We need the T-shaped housing of a robot's base joint, 5,000 a year. Datum: where barrel axis z and port axis x cross.

- Gear: 142 mm across, seated at z = −29, output toward z = −77. Twelve M5 × 50 screws on a 132 mm circle pass 40 mm of gear.
- Gear pilot and stator are both 99.94 mm. The stator spans z = −19 to 15 and gives off heat. Its leads go outward at 300°, under the brake wheel at z = 23.5.
- Brake pin bush, 8 × 10: radius 56 at 180°, top at z = 19.5, with a 6.2 mm spring hole to 20 deep.
- Encoder plate, 138.4 mm: z = 39.05, six M3 from 30° and 3 mm dowels at 120° and 240°, radius 66.
- Port: a 140.94 mm spigot ends at x = 85, with sixteen radial threads for countersunk M4 screws 6.25 further out and a 3 mm key toward the gear. Leads pass through.
- Cap: 152 mm, on a rim sloping 18°, z = 58 at the axis, high over the port.
- Seal ring, 147.9 mm, at z = −77, sunk 1.1.

Collision torque 838 N m.

Ribs, posts and bosses inside a T at this volume call for die casting, in A380. The outside parts along the plane of both axes, where round shapes release by themselves. Three slides, at cap end, gear end and port, form the rooms, with 1° to 3° of draft.

Gear pilot and stator share one machined 100 mm bore, so only their play in it can set them off centre: their axes lie at most 0.03 + 0.03 = 0.06 mm apart. A 1.2 mm ledge stops the stator. Its sleeve is 3 mm thick, and ribs join it to the wall to lead heat away.

The M5 screws reach 10 mm into the casting, twice their diameter. In a collision each carries 838 / (12 × 0.066) = 1,060 N.

The encoder plate's posts are cast 0.5 mm too high and faced together. The port's collar is 3.5 mm thick, enough for countersunk M4 heads. A 22 mm window lets the leads through from port to barrel. Seats and threads are milled and drilled, and the outside is powder coated.

CAD program (build123d, mm):

```python
"""Base housing."""

import functools
from dataclasses import dataclass
from math import radians, tan
from build123d import *

SLIP = 0.06
DOWEL_GRIP = 0.02
LEAD = 0.5  # lead-in chamfer
PITCH = {2: 0.4, 3: 0.5, 4: 0.7, 5: 0.8, 6: 1, 8: 1.25}
CLEAR = {2: 2.2, 3: 3.4, 4: 4.5, 5: 5.5, 6: 6.6, 8: 8.5, 10: 11}
SUNK_HEAD, SUNK_UNDER = 2.24, 0.1  # ISO 10642: head over thread; how far it lies under the collar's crest
RIM_SLOPE, RIM_WALL = 18, 3
DRAFT, POCKET_DRAFT = 1, 2
WEB, SLEEVE, HEAT_RIB, PORT_LEDGE, POST_WIDTH, POST_STOCK = 5, 3, 3, 1.2, 6.4, 0.5
BOSS, BOSS_FLOOR = {3: 7.8, 4: 8.4, 5: 8.6}, 2.5
PORT_STEP = 1
COLLAR_STEP = 2
SEAM = 1.5
SLIDE_RING = 1.3
FLAT_RING_FITTED = 1.3
SEAM_RECESS = FLAT_RING_FITTED + SLIDE_RING - SEAM
KEY_D = 3
KEY_LENGTH = 8
KEY_NOTCH = 3.1
FLANGE_PILOT = 4
WINDING_START = 4
PIN_D = 6
PIN_HEAD = 3
PIN_HOLE_D = 6.2
PIN_HOLE = 20
PIN_BUSH = (PIN_D, 8, 10)  # ISO 3547
PRESSURE_PLATE = 1
WAVE = 0.5
SHIM = 1
LINING = 1
CODE_RING = 2.5
READ_GAP = 0.5
READ_HEAD = 3
CODE_HUB = 3
SET_SCREW_ANGLES = (-30, 30)
DRIVER_HOLE = (4.5, 6)
PLATE = 4
BOARD_POST = 12
BOARD = 1.6
POST_THREAD = 7
LEAD_NOTCH = 14


@dataclass(frozen=True)
class Module:
    size: str
    radius: float  # of the barrel
    end: float  # crossing of the axes to the barrel's output end
    port: float  # and to the port's shoulder
    rim: float  # and to the middle of the sloping rim
    top: float  # and to the cap's top
    blend: float  # between barrel and port
    bevel: tuple  # of the cap: across, high
    panel: tuple  # raised on the cap's tall side, if it has one: wide, its top over the crossing of the axes
    band: float
    posts: tuple  # angles of the cap screws
    dowels: tuple  # angles of the two posts that locate the encoder plate
    cap_post: float  # standoff from the board to the cap
    collar: float  # wall of the coupling's collar
    coupling: tuple  # radial screws: count, thread, length
    gear: tuple  # frame size, outside, bolt circle, ring height, output's stand-out
    gear_rating: tuple  # of the high-torque series: N m on average, at repeated peaks and in a collision; grams
    gear_screw: tuple  # thread, length, angle of the first of twelve
    output: tuple  # diameter, bolt circle, screws, their length
    bearing: tuple  # of the input shaft: bore, outside, width
    shaft_bore: float
    motor: tuple  # outside, stack, over the windings, stator bore, rotor bore
    poles: tuple  # slots, magnets
    motor_grams: tuple  # stack with the copper in its slots, end windings, rotor
    brake: float  # angle of the brake's pin and solenoid
    wheel: tuple  # brake wheel: bore, thickness, arms, outside of its ring and linings, radius at an arm's root, outside of the shim
    washer: tuple  # wave washer: outside, strip, waves, newtons, squeeze
    clip: tuple  # DIN 471: thickness, groove diameter, groove width, shaft beyond it, back, lug
    code: tuple  # encoder rings: outside, bore on the hub
    lock: float  # angle midway between the output ring's set screws: a driver comes over the rim's low side, or at 0 through the port
    sink: tuple  # radius and angle of the heat block under the drive board's bridge
    window: tuple  # from the port into the barrel: y, height over the gear's seat, diameter
    ways: tuple  # angles of the bus, motor and encoder leads, and of the tube's leads; the turn of the solenoid's lead
    wires: tuple  # diameter of a bus wire, and of a motor wire
    motor_plug: str
    drive: tuple  # the motor's rated N m, amps and rpm; the joint's degrees a second

    port_r = property(lambda j: j.radius - PORT_STEP)
    collar_r = property(lambda j: j.radius - COLLAR_STEP)
    socket_r = property(lambda j: j.collar_r - j.collar)
    spigot_r = property(lambda j: j.socket_r - SLIP / 2)
    collar_length = property(lambda j: j.band - SEAM)
    screw_line = property(lambda j: j.collar_length / 2)
    screw_angles = property(lambda j: spaced(j.coupling[0], 180 / j.coupling[0]))
    gear_length = property(lambda j: j.gear[3] + j.gear[4])
    gear_room_r = property(lambda j: j.gear[1] / 2 + 0.3)
    gear_angles = property(lambda j: spaced(12, j.gear_screw[2]))
    gear_thread = property(lambda j: j.gear_screw[1] - j.gear[3] + 1.5)
    post_r = property(lambda j: j.gear[2] / 2)
    pin_r = property(lambda j: j.motor[0] / 2 + 6)
    way_r = property(lambda j: j.post_r + 1)
    plate_r = property(lambda j: j.post_r + POST_WIDTH / 2)
    faced_r = property(lambda j: j.plate_r + 0.5)
    recess_r = property(lambda j: j.collar_r + 0.2)
    drive_pin_angles = property(lambda j: spaced(j.output[2], 180 / j.output[2])[:4:3])
    lower_bearing = property(lambda j: FLANGE_PILOT + LEAD - j.gear_length)
    board_r = property(lambda j: j.post_r + 4)
    read_r = property(lambda j: j.code[0] / 2 + 3.5)
    seat = property(lambda j: j.gear_length - j.end)
    # heights over the gear's seat
    stack_start = property(lambda j: WINDING_START + (j.motor[2] - j.motor[1]) / 2)
    stack_end = property(lambda j: j.stack_start + j.motor[1])
    sleeve_top = property(lambda j: WINDING_START + j.motor[2] - 1.5)
    wheel_level = property(lambda j: j.sleeve_top + PIN_HEAD + 1)
    pressure_level = property(lambda j: j.wheel_level - LINING - PRESSURE_PLATE)
    clutch_level = property(lambda j: j.pressure_level - WAVE - j.washer[1] - SHIM)
    flat_level = property(lambda j: j.pressure_level - WAVE)
    clip_level = property(lambda j: j.wheel_level + j.wheel[1] + LINING + PRESSURE_PLATE)
    code_level = property(lambda j: j.clip_level + j.clip[0] + j.clip[3])
    plate_level = property(lambda j: j.code_level + CODE_RING + READ_GAP + READ_HEAD)
    absolute_level = property(lambda j: j.plate_level + PLATE + READ_HEAD + READ_GAP)
    board_level = property(lambda j: j.plate_level + PLATE + BOARD_POST)
    cap_seat = property(lambda j: j.seat + j.board_level + BOARD + j.cap_post)  # over the crossing of the axes


LARGE = Module("Large", radius=76, end=77, port=85, rim=58, top=93, blend=12, bevel=(18, 15), panel=(), band=14, posts=(30, 90, 150, 210, 270, 330),
               dowels=(120, 240), cap_post=22, collar=3.5, coupling=(16, 4, 10), gear=(32, 142, 132, 40, 8), gear_rating=(281, 433, 841, 3500), gear_screw=(5, 50, 0),
               output=(110, 100, 12, 12), bearing=(30, 42, 7), shaft_bore=22, motor=(100, 34, 46, 75, 62), poles=(24, 28), motor_grams=(777, 170, 354),
               brake=180, wheel=(40, 2, 4, 50, 20, 50), washer=(50, 0.75, 3, 270, 1.4), clip=(1.75, 37.5, 1.85, 3.8, 4.4, 6), code=(54, 28), lock=180, sink=(45, 250),
               window=(0, 33, 22), ways=(0, 300, 60, 120, -90), wires=(2, 2.6), motor_plug="Motor plug", drive=(5, 26, 2100, 120))
UP, DOWN = (Align.CENTER, Align.CENTER, Align.MIN), (Align.CENTER, Align.CENTER, Align.MAX)
CUT = Mode.SUBTRACT


def spaced(count, first=0):
    return [first + 360 * k / count for k in range(count)]


def around(radius, angles, z=0):
    return [Rot(0, 0, a) * Pos(radius, 0, z) for a in angles]


def radial(radius, angles, z):
    """Places on a cylinder, their z pointing outward."""
    return [place * Rot(0, 90, 0) for place in around(radius, angles, z)]


def under(places):
    return [place * Rot(180, 0, 0) for place in places]


def outline(points, plane=Plane.XZ):
    """A closed sketch through points; a third number rounds that corner."""
    with BuildSketch(plane) as sketch:
        corners = [p[:2] for p in points]
        area = sum(a[0] * b[1] - b[0] * a[1] for a, b in zip(corners, corners[1:] + corners[:1]))
        Polygon(*corners[::1 if area > 0 else -1], align=None)
        for p in points:
            if len(p) > 2:
                fillet(sketch.vertices().sort_by_distance((p[0], p[1], 0))[0], p[2])
    return sketch.sketch


def turned(profile):
    with BuildPart() as piece:
        revolve(outline(profile), Axis.Z)
    return piece.part


def drill(places, d, depth):
    with Locations(*places):
        Cylinder(d / 2, depth, align=DOWN, mode=CUT)


def tap(places, d, depth):
    """A blind thread; its tap drill goes three pitches further."""
    drill(places, d, depth)
    drill(places, d - PITCH[d], depth + 3 * PITCH[d])


def port_collar(j):
    length = j.collar_length
    return turned([(j.socket_r, 0), (j.collar_r, 0), (j.collar_r, length), (j.socket_r + LEAD, length), (j.socket_r, length - LEAD)])


def coupling_socket(j, at):
    """The countersunk holes and key notch of a collar whose shoulder lies on at, facing along its z."""
    d, length = j.coupling[1], j.collar_length
    holes = [at * place for place in radial(j.collar_r + SUNK_UNDER, j.screw_angles, j.screw_line)]
    drill(holes, CLEAR[d], j.collar + 0.5)
    with Locations(*holes):
        Cone(d / 2, SUNK_HEAD * d / 2 + 2 * SUNK_UNDER, (SUNK_HEAD - 1) * d / 2 + 2 * SUNK_UNDER, align=DOWN, mode=CUT)
    with Locations(at * Pos(j.socket_r, 0, j.screw_line - KEY_D / 2 - LEAD)):
        Box(2 * j.collar + 1, KEY_NOTCH, length, align=UP, mode=CUT)


def rim_plane(j, lift=0):
    return Plane(Pos(0, 0, j.rim) * Rot(0, -RIM_SLOPE, 0)).offset(lift)


def port_place(j):
    """The port's shoulder: z outward, x toward the output end."""
    return Pos(j.port, 0, 0) * Rot(0, 90, 0)


def pin_place(j, z=0):
    return around(j.pin_r, [j.brake], z)[0]


def driver_holes(j):
    """Holes through the barrel's wall to the output ring's set screws; none here, as a driver comes over the rim's low side."""
    return radial(j.radius, SET_SCREW_ANGLES if j.lock == 0 else (), j.seat + j.absolute_level + CODE_RING + CODE_HUB / 2)


def rib(start, stop, angle, half, low, high, draft):
    """A drafted, round-ended rib that runs outward from one radius to another."""
    foot, at = half + (high - low) * tan(radians(draft)), Rot(0, 0, angle) * Pos(start, 0, low)
    with BuildPart() as boss:
        extrude(outline([(-foot, 0), (foot, 0), (half, high - low), (-half, high - low)], Plane.YZ), stop - start)
        revolve(outline([(0, 0), (foot, 0), (half, high - low), (0, high - low)], Plane.YZ), Axis.Z, 180)
    return at * boss.part


@functools.cache
def housing_skin(j):
    with BuildPart() as skin:
        Cylinder(j.radius, 4 * j.radius, rotation=(0, 0, 180))
        with Locations(Rot(0, 90, 0)):
            Cylinder(j.port_r, 2 * j.radius, align=UP)
        fillet([e for e in skin.edges() if e.geom_type not in (GeomType.LINE, GeomType.CIRCLE)], j.blend)
        split(bisect_by=rim_plane(j), keep=Keep.BOTTOM)
        split(bisect_by=Plane.XY.offset(-j.end), keep=Keep.TOP)
        split(bisect_by=Plane.YZ.offset(j.port), keep=Keep.BOTTOM)
    return skin.part


@functools.cache
def motor_room(j):
    """The cored room under the cap, round the stator's sleeve, the posts and the screw bosses."""
    slope, floor, crown = tan(radians(DRAFT)), j.seat + WEB, j.seat + j.sleeve_top
    high, screw = j.top + 2 * j.radius, j.gear_screw[0]
    mouth, sleeve = j.radius - RIM_WALL, j.motor[0] / 2 + SLEEVE
    with BuildPart() as room:
        revolve(outline([(0, crown), (sleeve, crown), (sleeve + (crown - floor) * tan(radians(POCKET_DRAFT)), floor, 1),
                         (mouth - (j.top - floor) * slope, floor, 1), (mouth, j.top), (mouth, high), (0, high)]), Axis.Z)
        for angle in j.gear_angles:
            add(rib(j.post_r, j.radius, angle, BOSS[screw] / 2, j.seat, j.seat + j.gear_thread + 3 * PITCH[screw] + BOSS_FLOOR, POCKET_DRAFT + 1), mode=CUT)
        for angle in j.posts + j.dowels:
            add(rib(j.post_r, j.radius, angle, POST_WIDTH / 2, j.seat, j.seat + j.plate_level + POST_STOCK, DRAFT), mode=CUT)
        for angle in (*j.posts, *j.dowels, j.brake):  # these take the stator's heat to the wall
            add(rib(sleeve - 1, j.radius, angle, HEAT_RIB / 2, j.seat, crown - 2, DRAFT), mode=CUT)
        add(rib(-j.pin_r, 2.5 - sleeve, j.brake - 180, PIN_BUSH[1] / 2 + 2, j.seat, crown, DRAFT), mode=CUT)  # for the brake pin
        half, low = LEAD_NOTCH / 2, j.seat + j.stack_end - 1
        notch = Plane.YZ.offset(winding_bore(j) / 2 - 2).location
        extrude(outline([(-half, low), (half, low), (half + 0.5, crown + 1), (-half - 0.5, crown + 1)], Plane(Rot(0, 0, j.ways[1]) * notch)), SLEEVE + 5.5)  # keeps the motor's leads under the brake wheel
    return room.part


@functools.cache
def port_room(j):
    """The cored pocket behind the port, with the window for the wires."""
    slope, mouth, depth = tan(radians(1.4 * DRAFT)), j.socket_r - PORT_LEDGE, j.port - round(0.3 * j.radius + 7)
    reach = j.port - j.radius + 8 + j.window[0] / 2
    with BuildPart() as room:
        with Locations(port_place(j)):
            Cone(mouth - depth * slope, mouth, depth, align=DOWN)
        revolve(outline([(0, -j.end), (-j.radius, -j.end), (2 - j.radius, j.seat), (-j.radius, j.top), (0, j.top)]), Axis.Z, mode=CUT)  # the barrel's wall
        with Locations(Pos(0, j.window[0], j.seat + j.window[1]) * port_place(j)):
            Cone(j.window[2] / 2, j.window[2] / 2 + reach * slope, reach, align=DOWN)
    return room.part


def winding_bore(j):
    return j.motor[0] - 2.4


def gear_mouth_r(j):
    return j.gear_room_r + j.gear_length * tan(radians(1.1 * DRAFT))


def post_room(j):
    """Within this the posts stand up past the rim's low side."""
    top, low = j.seat + j.plate_level + 2 * POST_STOCK, j.seat + j.sleeve_top + 1
    return turned([(0, low), (j.plate_r + (top - low) * tan(radians(POCKET_DRAFT)), low), (j.plate_r, top), (0, top)])


def boss_core(j):
    """It hollows the foot of the brake pin's boss from the gear's side."""
    depth = j.sleeve_top - PIN_HOLE - WEB
    return pin_place(j, j.seat) * turned([(0, -1), (PIN_HOLE_D / 2, -1), (PIN_HOLE_D / 2 - depth * tan(radians(POCKET_DRAFT)), depth), (0, depth)])


def pin_bore():
    """For the brake pin's bush and, below it, the spring."""
    (_, bush, length), r = PIN_BUSH, PIN_HOLE_D / 2
    return turned([(0, 0), (bush / 2, 0), (bush / 2, -length), (r, -length - LEAD), (r, -PIN_HOLE), (0, -PIN_HOLE)])


j = LARGE

bore, lip, ledge = j.motor[0] / 2, winding_bore(j) / 2, j.seat + j.stack_end
with BuildPart() as housing:
    add(housing_skin(j))
    add(post_room(j))
    add(port_place(j) * port_collar(j))
    add(boss_core(j), mode=CUT)
    add(motor_room(j), mode=CUT)
    add(port_room(j), mode=CUT)
    revolve(outline([(0, -j.end), (gear_mouth_r(j), -j.end), (j.gear_room_r, j.seat), (bore + LEAD, j.seat), (bore, j.seat + LEAD), (bore, ledge),
                     (lip, ledge), (lip, j.seat + j.sleeve_top + 1), (0, j.seat + j.sleeve_top + 1)]), Axis.Z, mode=CUT)  # gear and stator share one bore
    drill(under([Pos(0, 0, -j.end)]), 2 * j.recess_r, SEAM_RECESS)  # the slide ring's running face
    drill(under([Pos(0, 0, j.seat + j.plate_level)]), 2 * j.faced_r, 2 * POST_STOCK)  # the encoder plate's seat
    tap(under(around(j.post_r, j.gear_angles, j.seat)), j.gear_screw[0], j.gear_thread)
    tap(around(j.post_r, j.posts, j.seat + j.plate_level), 3, POST_THREAD)
    drill(around(j.post_r, j.dowels, j.seat + j.plate_level), KEY_D - DOWEL_GRIP, KEY_LENGTH - PLATE)
    add(pin_place(j, j.seat + j.sleeve_top) * pin_bore(), mode=CUT)
    for hole in driver_holes(j):
        drill([hole], *DRIVER_HOLE)
    coupling_socket(j, port_place(j))

result = housing.part
```
